A thin-walled ABS bezel closes the front of a bench instrument. It has no rear flange, so four blocks inside its side walls must give it screw points.
- Quantity: 1600 a year, four per instrument, two on each side. One shape should serve both sides.
- The sheet-steel wall behind is 1.5 mm thick. An M4 x 8 screw comes through it from the rear, square to its face. Take this screw's axis and the wall's front face as datums.
- The bezel's side wall starts 1 mm in front of the steel wall. There its inner face is 13.4 mm outward from the screw's axis, and it leans in by 3° toward the front.
- Behind this 1 mm seam, the side wall of the ABS case starts level with the steel wall's front face. Its inner face is 13 mm outward from the screw's axis.
- The block must bear on the steel wall, so that tightening the screw does not load its joint with the bezel.
- The bezel with its grille weighs under 2 kg, about 5 N on each block.
- The bezel may be taken off for service, so the thread must stand repeated use.

ABS is chosen because the bezel is ABS, and the two can be joined with solvent cement without a mark on the painted outside. The block is a plain prism, so it is sawn from bar, with one side cut at 3° to lie flat on the drafted wall.

It is 20 mm deep and 30 mm high. Of the depth, 19 mm touches the bezel, so the joint has 19 x 30 = 570 mm². Under 5 N that is about 0.01 MPa. The rear face stands on the steel wall and takes the screw's clamping force directly. With a sharp outer edge it would reach 13.45 mm outward from the screw's axis and lap the case's front edge by 0.45 mm with no clearance, so a case that is slightly long would catch on it. This edge therefore has a 1 mm chamfer. The rear face ends 12.4 mm from the axis, and a case up to 0.6 mm too long stays clear of the block. That costs no joint area, as the bezel starts 1 mm further forward.

A thread cut in ABS would wear with repeated use. An M4 insert, 6 mm long, is therefore melted in. Its hole is 5.6 mm wide, which common M4 inserts of this kind need. A 5 mm hole would be about 0.6 mm too small: in it they can go in askew and push up a rim on the face that must stand flat on the steel wall. If the insert's maker gives another size, that size applies. The hole is 12 mm deep. The screw enters by 8 - 1.5 = 6.5 mm, so its tip stays clear of the bottom.

The hole lies midway up the 30 mm height, so the same block turned over fits the opposite side.

CAD program (OpenSCAD, mm):

```openscad
// Bezel block.

$fn = 96;

WIDTH = 500;
SIDE = WIDTH / 2;
GAP = 1;
BEZEL_WALL = 3.6;
DRAFT = 3;  // on the bezel's sides
BEZEL_HOLES = [for (x = [-233, 233], y = [200, 430]) [x, y]];
eps = 0.01;

wall = SIDE - BEZEL_WALL - BEZEL_HOLES[3].x;
lean = tan(DRAFT);

// A hole along x, from the face at x = 0 into the block.
module drill(d, depth) {
    translate([-depth, 0, 0])
        rotate([0, 90, 0])
            cylinder(d = d, h = depth + eps);
}

difference() {
    translate([0, 0, -15])
        linear_extrude(30)
            polygon([
                [0, -8],
                [0, wall - GAP],  // chamfer, clear of the case's front edge
                [-GAP, wall],
                [-20, wall - (20 - GAP) * lean],
                [-20, -8]
            ]);
    drill(5.6, 12);  // for an M4 insert, melted in
}
```
